The top half of a small quadcopter's airframe closes over its motors and flight board. Sizes are in mm from the floor point midway between the rotors; z up, nose toward -y.

- Lower shell: joint at z 17, rising to 19 amidships. Its latch loops lie 6.7 from each motor axis on the outward side, with the bar's underside at z 18.1. Its screw seats end at z 14.2, 24 out along the diagonals and 0.6 toward nose or tail; 1.4 x 6 screws come from below, heads at z 13.
- Motors: 7 across, at x, y = ±29, tops at z 25.3, each with a 2.4 bush 0.5 higher. Each lifts 0.17 N and needs air along its can.
- Guards: collars of 8.9 bore from z 21.8 up, with a 1.2 key outward and barbs that hook under edges at z 23.8, at ±45° and 180° from it.
- Canopy: rests at z 21.3; 5 wide hooks at x ±13.3 catch at z 19.
- Motor plugs at (±9, ±11) are lifted from above. Lamps at (±6.1, -27.2) shine up.
- Tail: the battery socket, 5.2 wide (6.8 at its flange) with its top at z 20.3, takes its plug from behind at y 23. Two more lamps, at (±6.25, 21.2), show from behind.

Yearly need: 100,000, in a bright colour.

Four thin sleeves do most of the work here. Each has a 7.1 bore that centres the motor's top, and a 1 mm cap 0.2 above it, so thrust can't lift the motor out. A 3 mm hole clears the bush and shaft.

Outside, the sleeve is about 0.09 larger than the guard's bore, with a slot for the key. Five ports, 1.7 wide, start below the collar and let air in along the can. All end at z 23.8, and three of them give the edges that the guard's barbs need.

The piece is injection moulded in ABS and sprayed, with the fits masked. Blades of the mould's core form the ports from below, so that no slides are needed.

A crescent tab on each pod stands 0.35 under the shell's loop. It is highest in the middle, so the loop's bar bows and spares its legs. Bosses in the arms give the screws 4.8 of depth. A hatch opens over the motor plugs, with side notches for the canopy's hooks, and two slots let the front lamps shine out.

A hood at the tail covers the battery socket and the rear lamps. Its roof is hollowed by 0.2 over the socket, 7.2 wide, which leaves 0.8 of wall. With the full 1 mm, its underside would be at z 20.3, the same as the socket's top, and a socket that is slightly tall would push the frame up off its joint.

The model, in FreeCAD:

```python
"""Upper frame."""

import math

import FreeCAD as App
import Part
from FreeCAD import Vector

WALL = 1
DRAFT = 1
PLAY, LEAD_IN = 0.1, 0.3
SPACING = 58
ARM_ANGLE = 45
ARM_LENGTH = SPACING / 2 / math.cos(math.radians(ARM_ANGLE))
X_AXIS, Y_AXIS, Z_AXIS = Vector(1, 0, 0), Vector(0, 1, 0), Vector(0, 0, 1)
ARM = App.Placement(Vector(0, 0, 0), App.Rotation(Z_AXIS, ARM_ANGLE))
POD = ARM * App.Placement(Vector(ARM_LENGTH, 0, 0), App.Rotation())
SEAM_Z, SEAM_Y = 17, 22  # the seam of the shells at pods, nose and tail, and where it starts to rise
HUMP_Z, HUMP_Y = 19, 7  # the seam amidships
SEAM_PLAN = (-31.2, (13.9, -26.9), 15.2, (13.8, 23), 3)
DECK_Z, TURRET_PLAN = 21.3, (-25.8, (11.9, -24.6), 14.9, (12.3, 19), 3)
TAIL_Y = SEAM_PLAN[3][1]
ARM_ROWS = ((12, -6.4, 5.3, -1.6, 3, 20.4, 22.5, 20), (38, -2.9, 3.1, -1.4, 2.4, 17.7, 19, 18))
TONGUE_X, TONGUE_LENGTH, TONGUE_WIDTH, TONGUE_DEPTH = 30.5, 1, 1.7, 1.2
POD_R = 6.65
CONE_Z, CONE_R = 20.6, 5.4
MOAT_Z, MOAT_R = 20.1, 5  # the groove round the foot of a sleeve
SLEEVE_Z, SLEEVE_R, SLEEVE_BORE_R, SLEEVE_DRAFT = 26.5, 4.5, 3.55, 0.5
SLEEVE_CHAMFER, CAP_HOLE_D = 0.6, 3
KEY_WIDTH = 1.2
PORT_ANGLES, PORT_WIDTH, PORT_TOP_Z = (-135, -45, 45, 135, 180), 1.7, 23.8
TAB_R = 7.05
TAB_ANGLE = 48
TAB_HEIGHT = 0.9
TAB_CREST_R = 4  # a tab stands out most in its middle, so that a loop's bar bows and spares its legs
CANOPY_ROWS = ((-25.6, 9.6, 0.9, 0, 7.5), (-24, 11.5, 2.3, 0.2, 7.7), (-21.5, 13, 3.6, 0.6, 8), (-18, 13.9, 4.7, 1.1, 8.3), (-14, 14.6, 5.4, 1.6, 8.5),
               (-9, 15.2, 5.9, 2.1, 8.6), (-4, 15.5, 6.1, 2.4, 8.6), (1, 15.5, 6, 2.6, 8.4), (6, 15.4, 5.7, 2.6, 8.1), (11, 15, 4.9, 2.6, 7.8),
               (15, 14.1, 3.7, 2.3, 7.5), (18, 12.7, 2.3, 1.5, 7.2), (19.8, 10.8, 0.9, 0.4, 7))
HOOK_WIDTH = 5
HATCH_X, HATCH_Y, HATCH_END_X, HATCH_CORNER = 13.4, (-22, 14), (5, 11.8), (12.1, -16.5)  # the opening under the canopy
VISOR_X, VISOR_Y, VISOR_CORNER_Y, VISOR_Z = 10.5, -30.5, -28.1, 19
RIB_X, RIB_WIDTH, RIB_END_Y, RIB_TOP_Z, RIB_REACH = 10.1, 1.4, -21.4, 23.5, 10
EYE = ((9, -26.5), (5, -27.1), (4, -28.5), (7.2, -27.9))
CELL_THICK = 7.5
CELL_SWELL = 0.7
TRAY_Z = 7.1
CELL_Z = TRAY_Z + WALL
BAY_Z = CELL_Z + CELL_THICK + CELL_SWELL
HOLDER_OUTLINE = ((6, -17.5), (7.5, -19), (11.2, -19), (12.6, -13), (12.6, 15.4), (8.3, 17.7), (8.3, TAIL_Y))  # its left half
HOLDER_TOP_Z = BAY_Z + WALL
BOARD_THICK = 0.8
BOARD_Z = HOLDER_TOP_Z + 0.3
BOARD_TOP_Z = BOARD_Z + BOARD_THICK
LAMP_ROOM = 0.8
POWER_WIDTH = 5.2
POWER_FLANGE = 0.8
SOCKET_ROOM = 0.2  # over the power socket, so that a tall one can't lift the frame
SCREW_LENGTH = 6
PILOT_D = 1.1
BOSS_D = 3.1
SHELL_SCREW, SHELL_SEAT_Z, SHELL_BOSS_Z = (24, 0.6), 13, 14.2
TIP_ROOM = 0.7


def mirrored(shape, normal):
    """The mirror image of a placed shape, across a plane through the origin."""
    return Part.Compound([shape]).mirror(Vector(0, 0, 0), normal)


def both(shape):
    return [shape, mirrored(shape, X_AXIS)]


def four(shape):
    """A feature of the rear left corner, at all four corners."""
    pair = both(shape)
    return pair + [mirrored(s, Y_AXIS) for s in pair]


def whole(half):
    """The corners of a symmetric outline, from those of one half."""
    return [*half, *[(-x, y) for x, y in reversed(half)]]


def polygon(points):
    """A flat face with the given corners."""
    return Part.Face(Part.makePolygon([*points, points[0]]))


def slab(profile, x0, x1):
    """A profile of y and z, extruded from x0 to x1."""
    return polygon([Vector(x0, y, z) for y, z in profile]).extrude(Vector(x1 - x0, 0, 0))


def turned(profile, angle=360):
    """A profile of radius and z, revolved about z."""
    return polygon([Vector(r, 0, z) for r, z in profile]).revolve(Vector(0, 0, 0), Z_AXIS, angle)


def bowed(start, middle, end, *corners):
    """A closed wire of one arc and straight lines."""
    return Part.Wire([Part.Arc(start, middle, end).toShape(), *Part.makePolygon([end, *corners, start]).Edges])


def plan(sizes, inset=0):
    """A body outline with a bowed nose, bowed sides and a straight tail."""
    nose, (fx, fy), half, (tx, ty), radius = sizes
    nose, fx, fy, half, tx, ty = nose + inset, fx - inset, fy + inset * 0.8, half - inset, tx - inset, ty - inset
    radius -= inset
    bow = Part.Arc(Vector(-fx, fy, 0), Vector(0, nose, 0), Vector(fx, fy, 0)).toShape().Curve
    side = Part.Arc(Vector(fx, fy, 0), Vector(half, -2, 0), Vector(tx, ty, 0)).toShape().Curve
    bow_c, bow_r, side_c, side_r = bow.Center, bow.Radius, side.Center, side.Radius

    # centres of the corner roundings
    gap = side_c - bow_c
    d = gap.Length
    along = ((bow_r - radius) ** 2 - (side_r - radius) ** 2 + d ** 2) / (2 * d)
    off = math.sqrt((bow_r - radius) ** 2 - along ** 2)
    ux, uy = gap.x / d, gap.y / d
    front = Vector(bow_c.x + ux * along - uy * off, bow_c.y + uy * along + ux * off, 0)
    rear_y = ty - radius
    rear = Vector(side_c.x + math.sqrt((side_r - radius) ** 2 - (rear_y - side_c.y) ** 2), rear_y, 0)

    def on_arc(centre, r, towards):
        return centre + (towards - centre).normalize() * r

    def rounding(centre, start, end):
        return on_arc(centre, radius, (start + end) * 0.5)

    a, b = on_arc(bow_c, bow_r, front), on_arc(side_c, side_r, front)
    c, e = on_arc(side_c, side_r, rear), Vector(rear.x, ty, 0)
    right = [a, rounding(front, a, b), b, Vector(half, -2, 0), c, rounding(rear, c, e), e]
    left = [Vector(-p.x, p.y, 0) for p in reversed(right)]
    edges = [Part.Arc(left[-1], Vector(0, nose, 0), right[0]).toShape()]
    edges += [Part.Arc(*right[i:i + 3]).toShape() for i in (0, 2, 4)]
    edges.append(Part.LineSegment(right[-1], left[0]).toShape())
    edges += [Part.Arc(*left[i:i + 3]).toShape() for i in (0, 2, 4)]
    return Part.Wire(edges)


def under_seam(rise=0):
    """All that lies under the seam of the two shells."""
    half = [(60, -20), (60, SEAM_Z + rise), (SEAM_Y, SEAM_Z + rise), (HUMP_Y, HUMP_Z + rise)]
    return slab(whole(half), -60, 60)


def sector(profile, angle):
    """A radial profile swept through an angle whose middle is on x."""
    return turned(profile, angle).rotated(Vector(0, 0, 0), Z_AXIS, -angle / 2)


def upper_arm(inset=0):
    """The crowned top of an arm."""
    rows = []
    for x, inner, outer, _, _, inner_z, crown_z, outer_z in ARM_ROWS:
        inner, outer = inner + inset * 1.2, outer - inset * 1.05
        rows.append(bowed(Vector(x, outer, outer_z - inset * 0.55), Vector(x, (inner + outer) / 2, crown_z - inset * 1.03), Vector(x, inner, inner_z - inset * 0.55),
                          Vector(x, inner, SEAM_Z - 3), Vector(x, outer, SEAM_Z - 3)))
    arm = Part.makeLoft(rows, True, True)
    arm = arm.cut(Part.makeBox(60, 60, 10, Vector(0, -30, DECK_Z - inset)))
    return arm.transformed(ARM.toMatrix())


def sleeve_r(z):
    return SLEEVE_R - (z - CONE_Z) * math.tan(math.radians(SLEEVE_DRAFT))


def upper_pod(inset=0):
    """The cone and sleeve over a motor."""
    part = inset / WALL
    base, shoulder, top = POD_R - inset * 1.06, MOAT_Z - inset, SLEEVE_Z - inset
    foot_r = sleeve_r(MOAT_Z) + (SLEEVE_BORE_R + 0.06 - sleeve_r(MOAT_Z)) * part
    top_r = sleeve_r(top) + (SLEEVE_BORE_R - sleeve_r(top)) * part
    bevel = SLEEVE_CHAMFER * (1 - part)
    crown = [(top_r, top - bevel), (top_r - bevel, top)] if bevel else [(top_r, top)]
    if inset:
        mouth = [(base - (POD_R - CONE_R) * (shoulder - SEAM_Z) / (CONE_Z - SEAM_Z), shoulder), (foot_r + LEAD_IN * part, shoulder), (foot_r, shoulder + LEAD_IN * part)]
    else:
        mouth = [(CONE_R, CONE_Z), (MOAT_R, CONE_Z), (MOAT_R - PLAY, MOAT_Z), (foot_r, MOAT_Z)]
    pod = turned([(0, SEAM_Z - 3), (base, SEAM_Z - 3), (base, SEAM_Z), *mouth, *crown, (0, top)])
    return pod.transformed(POD.toMatrix())


def visor(inset=0):
    """The sloping face over the camera."""
    x, back = VISOR_X - inset, HATCH_Y[0] - 0.5
    rows = []
    for z, nose, corner in ((SEAM_Z - 3, VISOR_Y + inset, VISOR_CORNER_Y + inset), (VISOR_Z - inset * 0.6, VISOR_Y + inset, VISOR_CORNER_Y + inset),
                            (DECK_Z - inset, CANOPY_ROWS[0][0] - 0.9 + inset * 0.3, CANOPY_ROWS[0][0] - 0.3 + inset * 0.3)):
        rows.append(bowed(Vector(-x, corner, z), Vector(0, nose, z), Vector(x, corner, z), Vector(x, back, z), Vector(-x, back, z)))
    return Part.makeLoft(rows, True, True)


def upper_skin(inset=0):
    """Turret, visor, tail hood, arm tops and sleeves as one solid that reaches past the seam; with an inset, the room inside them."""
    hoods = (POWER_WIDTH / 2 + WALL + 4 * PLAY, DECK_Z), (HOLDER_OUTLINE[-1][0] + 2 * PLAY, BOARD_TOP_Z + LAMP_ROOM + WALL)
    skin = Part.makeLoft([plan(TURRET_PLAN, inset - 0.15).translated(Vector(0, 0, SEAM_Z - 3)),
                          plan(TURRET_PLAN, inset).translated(Vector(0, 0, DECK_Z - inset))], True, True)
    skin = skin.fuse(visor(inset)).removeSplitter()
    hood = []  # hood over the power socket and the tail lamps, open to the rear
    y, z0 = HATCH_Y[1] + 1, SEAM_Z - 3
    for half, top in hoods:
        foot, z1 = half + WALL - inset + 0.1, top - inset
        head = foot - (z1 - z0) * math.tan(math.radians(DRAFT))
        end = polygon([Vector(-foot, y, z0), Vector(foot, y, z0), Vector(head, y, z1), Vector(-head, y, z1)])
        hood.append(end.extrude(Vector(0, TAIL_Y - y + inset, 0)))
    skin = skin.fuse(hood[0].fuse(hood[1]).removeSplitter()).removeSplitter()
    skin = skin.fuse(four(upper_arm(inset))).removeSplitter()
    return skin.fuse(four(upper_pod(inset))).removeSplitter()


def post(d, z0, z1):
    """A drafted boss that is d across at z1 and wider at z0, above it."""
    return Part.makeCone(d / 2, d / 2 + (z0 - z1) * math.tan(math.radians(DRAFT)), z0 - z1, Vector(0, 0, z1))


def pilot_hole(mouth, floor):
    """A drafted blind hole with a lead-in, for a thread-forming screw."""
    way, r = math.copysign(1, floor - mouth), PILOT_D / 2
    return turned([(0, mouth), (r + 0.8 * LEAD_IN, mouth), (r + 0.01, mouth + way * LEAD_IN), (r - 0.03, floor), (0, floor)])


def rib(x, y, length, thick, z0, z1):
    """A drafted rib along x that is length by thick at z1 and wider at z0."""
    grow = 2 * abs(z1 - z0) * math.tan(math.radians(DRAFT * 0.6))
    rows = []
    for z, more in ((z0, grow), (z1, 0)):
        a, b = (length + more) / 2, (thick + more) / 2
        rows.append(Part.makePolygon([Vector(x - a, y - b, z), Vector(x + a, y - b, z), Vector(x + a, y + b, z), Vector(x - a, y + b, z), Vector(x - a, y - b, z)]))
    return Part.makeLoft(rows, True, True)


def key_slot():
    """The slot in a sleeve that clocks the guard."""
    return rib(SLEEVE_R - 0.2, 0, 2.2, KEY_WIDTH, SLEEVE_Z + 1, CONE_Z + 0.02).transformed(POD.toMatrix())


def sleeve_ports():
    """Ports that let the propeller's wash in under the collar and down along the can; three of them take the guard's barbs."""
    port = rib(SLEEVE_R - 0.7, 0, 1.5, PORT_WIDTH, MOAT_Z - WALL - 0.3, PORT_TOP_Z)
    return [s for turn in PORT_ANGLES for s in four(port.rotated(Vector(0, 0, 0), Z_AXIS, turn).transformed(POD.toMatrix()))]


def nose_rib():
    """A round-ended rib beside the face, which runs up into a notch of the canopy."""
    fin = slab([(VISOR_CORNER_Y - 0.5, SEAM_Z + 0.5), (RIB_END_Y + 0.1, SEAM_Z + 0.5), (RIB_END_Y + 0.1, RIB_TOP_Z), (CANOPY_ROWS[0][0], DECK_Z + 0.8), (VISOR_CORNER_Y - 0.3, VISOR_Z + 0.7)],
               RIB_X - RIB_WIDTH, RIB_X + RIB_WIDTH)
    radius, height = (RIB_WIDTH + PLAY) / 2, RIB_TOP_Z - SEAM_Z + 1
    front, back = RIB_END_Y - RIB_REACH + radius, RIB_END_Y - radius
    slots = []
    for z, r in ((SEAM_Z, radius), (SEAM_Z + height, radius - height * math.tan(math.radians(DRAFT * 0.6)))):
        a, b = Vector(RIB_X + r, back, z), Vector(RIB_X - r, back, z)
        c, d = Vector(RIB_X - r, front, z), Vector(RIB_X + r, front, z)
        slots.append(Part.Wire([Part.Arc(a, Vector(RIB_X, back + r, z), b).toShape(), Part.LineSegment(b, c).toShape(),
                                Part.Arc(c, Vector(RIB_X, front - r, z), d).toShape(), Part.LineSegment(d, a).toShape()]))
    return fin.common(Part.makeLoft(slots, True, True))


def arm_fittings():
    """The screw boss and the locating tongue that reach from an arm top into the lower shell."""
    (root, _, root_y, *_), (tip, _, tip_y, *_) = ARM_ROWS
    taper = math.atan2(tip_y - root_y, tip - root)
    wall_y, tip_z = root_y + (TONGUE_X - root) * math.tan(taper) - WALL - 0.15, SEAM_Z - TONGUE_DEPTH
    tongue = slab([(-TONGUE_WIDTH, tip_z), (-0.25, tip_z), (0, SEAM_Z), (0.5, SEAM_Z), (0.5, DECK_Z), (-TONGUE_WIDTH - 0.1, DECK_Z)], -TONGUE_LENGTH / 2, TONGUE_LENGTH / 2)
    place = ARM * App.Placement(Vector(TONGUE_X, wall_y, 0), App.Rotation(Z_AXIS, math.degrees(taper)))
    boss = post(BOSS_D, DECK_Z, SHELL_BOSS_Z).translated(Vector(*SHELL_SCREW, 0))
    fittings = tongue.transformed(place.toMatrix()).fuse(boss.transformed(ARM.toMatrix()))
    return fittings.common(upper_arm(WALL * 0.4))


def latch_tab():
    """The crescent that a loop of the lower shell latches over."""
    shelf = SEAM_Z + TAB_HEIGHT
    tab = sector([(POD_R - 0.8, SEAM_Z), (TAB_R - 0.35, SEAM_Z), (TAB_R + 0.05, SEAM_Z + 0.55), (TAB_R + 0.05, shelf), (POD_R - 0.8, shelf)], TAB_ANGLE)
    centre = Vector(TAB_R - TAB_CREST_R, 0, SEAM_Z - 2 * TAB_HEIGHT)
    crest = Part.makeCylinder(TAB_CREST_R, 4 * TAB_HEIGHT, centre).rotated(centre, Z_AXIS, 180)
    return tab.common(crest).transformed(POD.toMatrix())


def make_upper_frame():
    room = upper_skin(WALL)
    room = room.cut(both(rib(HATCH_X + 1.5, 0, 3, HOOK_WIDTH + 3, DECK_Z, HUMP_Z)))  # ledges for the canopy's hooks

    frame = Part.Face(plan(SEAM_PLAN).translated(Vector(0, 0, SEAM_Z - 1))).extrude(Vector(0, 0, 5))
    frame = frame.common(under_seam(WALL))
    frame = frame.fuse(upper_skin()).removeSplitter()
    frame = frame.fuse(four(latch_tab())).removeSplitter()
    frame = frame.fuse(both(nose_rib())).removeSplitter()
    frame = frame.cut(under_seam())
    frame = frame.cut(room)
    frame = frame.fuse(four(arm_fittings())).removeSplitter()
    pilot = pilot_hole(SHELL_BOSS_Z, SHELL_SEAT_Z + SCREW_LENGTH + TIP_ROOM).translated(Vector(*SHELL_SCREW, 0))
    frame = frame.cut(four(pilot.transformed(ARM.toMatrix())))
    frame = frame.cut([*four(key_slot()), *sleeve_ports()])
    cap_hole = Part.makeCylinder(CAP_HOLE_D / 2, WALL + 0.2, Vector(0, 0, SLEEVE_Z - WALL - 0.1))
    frame = frame.cut(four(cap_hole.transformed(POD.toMatrix())))

    # hatch over the flight board, with a notch for each hook of the canopy
    outline = whole([(HATCH_END_X[0], HATCH_Y[0]), HATCH_CORNER, (HATCH_X - WALL, 0), (HATCH_END_X[1], HATCH_Y[1])])
    depth, notch = DECK_Z - HUMP_Z + 0.2, HOOK_WIDTH + 4 * PLAY
    hatch = polygon([Vector(x, y, HUMP_Z - 0.1) for x, y in outline]).extrude(Vector(0, 0, depth))
    hatch = hatch.fuse(Part.makeBox(2 * HATCH_X, notch, depth, Vector(-HATCH_X, -notch / 2, HUMP_Z - 0.1))).removeSplitter()
    frame = frame.cut(hatch)

    # hollow in the hood's roof over the power socket, open to the rear
    width = POWER_WIDTH + 2 * POWER_FLANGE + 4 * PLAY
    frame = frame.cut(Part.makeBox(width, TAIL_Y - HATCH_Y[1], SOCKET_ROOM + 0.1, Vector(-width / 2, HATCH_Y[1] + 1, DECK_Z - WALL - 0.1)))

    eye = polygon([Vector(x, y, SEAM_Z + 0.7) for x, y in EYE]).extrude(Vector(0, 0, DECK_Z - SEAM_Z - 0.6))
    eye = eye.makeFillet(0.2, [e for e in eye.Edges if e.BoundBox.ZLength > 1])
    return frame.cut(both(eye)).removeSplitter()


result = make_upper_frame()
Part.show(result)
```
